A welding robot's wire feeder has to come off its arm in one piece, because a lifting thread is hidden below it. This is the platform that it stays on. Below is an upright U-shaped rail, 300 mm long, 116 mm wide outside and 20 mm high. Each of its sides holds four M5 nuts, 12 mm above its underside and 50, 90, 170 and 270 mm from its front end. The feeder stands on four insulating bushes with 10 mm necks, 40 mm to each side of the middle, 29 and 237 mm from the same end. Its M6 bolts need room for their heads under the platform. The feeder weighs about 6 kg, and the arm's jerks can triple that. Leads are tied along the sides. 300 a year.

The platform should lift straight off and still locate itself, so it is an inverted U that drops over the rail. It is 300 mm long and 121 mm wide in 2 mm DC01, which makes it 117 mm inside, 1 mm more than the rail. The rail's own width would leave no play: with some 0.3 mm of bending error on either piece, and paint on both, many would jam. Two such errors and four coats of 0.08 mm take up 0.92 mm of the play at worst; the screws draw its sides against the rail. Laser cutting and bending need no tooling at 300 a year.

Its sides are 22 mm high overall and stop level with the top of the rail's floor. That leaves a hollow of 20 mm under the top sheet for the feeder's bolt heads.

Each side has four 5.5 mm holes, which meet the rail's nuts. More holes between them would be no use for cable ties: the rail's sides lie flat behind them and have no holes there, so no tie could pass. The leads are held along the sides by steel P-clips with 5.3 mm holes, under the heads of the M5 screws, which are at most 100 mm apart. A clip's two ears are up to 2 mm thick together, so a screw that holds one is M5 x 10, where the others are M5 x 8. With eight screws out, the feeder comes away whole.

The bushes' necks sit in 10.4 mm holes. Each carries 6 x 9.81 x 3 / 4 = 44 N, about 19.5 mm from a side. On a 40 mm strip of sheet, less the hole, that is some 44 MPa.

CAD program (CadQuery, mm):

```python
"""Deck. Its front end is at y = -243, the middle at x = 0 and the rail's underside at z = 101."""

import cadquery as cq

CLEAR = {3: 3.4, 4: 4.5, 5: 5.5, 6: 6.6, 8: 9, 10: 11, 12: 13.5, 16: 18}


def grid(us, vs):
    return [(u, v) for u in us for v in vs]


TOP_PAD = 98
RISER_T = 3
RAIL_T, RAIL_HALF, RAIL_Y, RAIL_H = 2, 60, (-243, 57), 24
RAIL_BOLTS = (-193, -153, -73, 27)  # at the rail's nuts; the leads' P-clips go under the heads of these screws
DECK_HALF = RAIL_HALF + 0.5  # the play on each side of the rail, for bending errors and paint
RAIL_LOW = TOP_PAD + RISER_T
SPACER_NECK = 10
SPACERS = grid((-40, 40), (-214, -6))


def block(half, low, high, r):
    """A block along the rail, with its two long upper edges rounded."""
    return (
        cq.Workplane("XY", origin=(0, RAIL_Y[0], low))
        .box(2 * half, RAIL_Y[1] - RAIL_Y[0], high - low, centered=(True, False, False))
        .edges("|Y and >Z")
        .fillet(r)
    )


top = RAIL_LOW + RAIL_H
tips = RAIL_LOW + RAIL_T

# A U section with an inside bend radius of one thickness
deck = block(DECK_HALF, tips, top, 2 * RAIL_T).cut(
    block(DECK_HALF - RAIL_T, tips, top - RAIL_T, RAIL_T)
)

bolt_holes = (
    cq.Workplane("YZ")
    .pushPoints(grid(RAIL_BOLTS, (top - RAIL_H / 2,)))
    .circle(CLEAR[5] / 2)
    .extrude(DECK_HALF, both=True)
)
spacer_holes = (
    cq.Workplane("XY", origin=(0, 0, top - RAIL_T))
    .pushPoints(SPACERS)
    .circle((SPACER_NECK + 0.4) / 2)
    .extrude(RAIL_T)
)

result = deck.cut(bolt_holes).cut(spacer_holes)
```
